On each side of our conveyor, the bed's side channel meets a drive plate end to end. The drive plate has no flange at this joint, so a separate part must connect the two. Heights are from the channel's mid-height, widths from the frame's inner face.

- The channel's end is closed by a flat plate with two M10 bolts, 22.2 mm out and 44.5 mm apart, one above and one below mid-height.
- The drive plate is 3.42 mm thick and flush with the frame's inner face. It takes one M10 bolt at mid-height, 24 mm past the joint. Its upper bend starts at a height of 45.7 mm. It also reaches 305 mm back under the channel, where two M10 bolts, 76 and 229 mm from the joint, hold its shelf to the channel's underside.
- Nothing may stand more than 41.3 mm out.
- Belt tension presses the joint together with up to (2240 + 900) / 2 = 1570 N a side. Bed and goods, 0.89 N/mm over 1886 mm between stands, shear it with up to 0.89 × 1886 / 2 = 840 N.
- The same part should fit left and right. We build 300 conveyors a year, so 600 parts.

An angle outside the frame gives the drive plate the flange that it lacks. One leg lies on the plate's outer face, and the other stands out against the channel's end plate. It is laser-cut and bent from 3.42 mm S235, then powder coated.

- **Height:** 90 mm, or 45 mm each way from the middle, which just clears the drive plate's upper bend.
- **Standing leg:** 37.9 mm. With the drive plate's 3.42 mm it ends 41.3 mm out. Its two 11 mm holes are 18.8 mm from the drive plate's face, which is 22.2 mm from the inside.
- **Flat leg:** 42 mm long, narrowing to 28 mm past its single 11 mm hole.
- **Both sides:** the part is symmetrical about its mid-height, so turned over it fits the other side.

If the single bolt took the whole load, √(1570² + 840²) = 1780 N, the hole would see 1780 / (10 × 3.42) = 52 MPa, which S235 carries easily. One bolt can't keep the drive plate from turning, but the shelf under the channel does.

CAD program (OpenSCAD, mm):

```openscad
// Butt angle. The origin lies on the joint at mid-height, on the drive plate's outer face,
// which is 3.42 out from the frame's inner face. x runs along the drive plate, z outward.

$fn = 96;

GA10 = 3.42;
BOLT_HOLE = 11;
FLANGE = 41.3;
GAUGE = 22.2;  // line of the standing leg's holes, from the frame's inner face
COUPLING_PITCH = 44.5;
BUTT_HEIGHT = 90;
BUTT_LEG = 42;
BUTT_SHOULDER = 20;
BUTT_TIP = 28;
BUTT_BOLT = 24;

BEND_ZONE = 2 * GA10;
eps = 0.01;

function arc(c, r, from, to, steps = $fn / 4) =
    [for (i = [0:steps]) let (a = from + (to - from) * i / steps)
        c + r * [cos(a), sin(a)]];

// A square bend up from a sheet on z = 0, with the flange's outer face on x = 0.
// Its foot runs on into the sheet by eps.
module flange(length, t, reach) {
    rotate([90, 0, 0])
        linear_extrude(length, center = true)
            polygon(concat(
                [[2 * t + eps, 0]],
                arc([2 * t, 2 * t], 2 * t, 270, 180),
                [[0, reach], [t, reach]],
                arc([2 * t, 2 * t], t, 180, 270),
                [[2 * t + eps, t]]
            ));
}

module leg() {
    linear_extrude(GA10)
        difference() {
            polygon([
                [BEND_ZONE, -BUTT_HEIGHT / 2],
                [BUTT_SHOULDER, -BUTT_HEIGHT / 2],
                [BUTT_LEG, -BUTT_TIP / 2],
                [BUTT_LEG, BUTT_TIP / 2],
                [BUTT_SHOULDER, BUTT_HEIGHT / 2],
                [BEND_ZONE, BUTT_HEIGHT / 2]
            ]);
            translate([BUTT_BOLT, 0])
                circle(d = BOLT_HOLE);
        }
}

difference() {
    union() {
        leg();
        flange(BUTT_HEIGHT, GA10, FLANGE - GA10);
    }
    for (y = [-1, 1] * COUPLING_PITCH / 2)
        translate([-eps, y, GAUGE - GA10])
            rotate([0, 90, 0])
                cylinder(d = BOLT_HOLE, h = GA10 + 2 * eps);
}
```
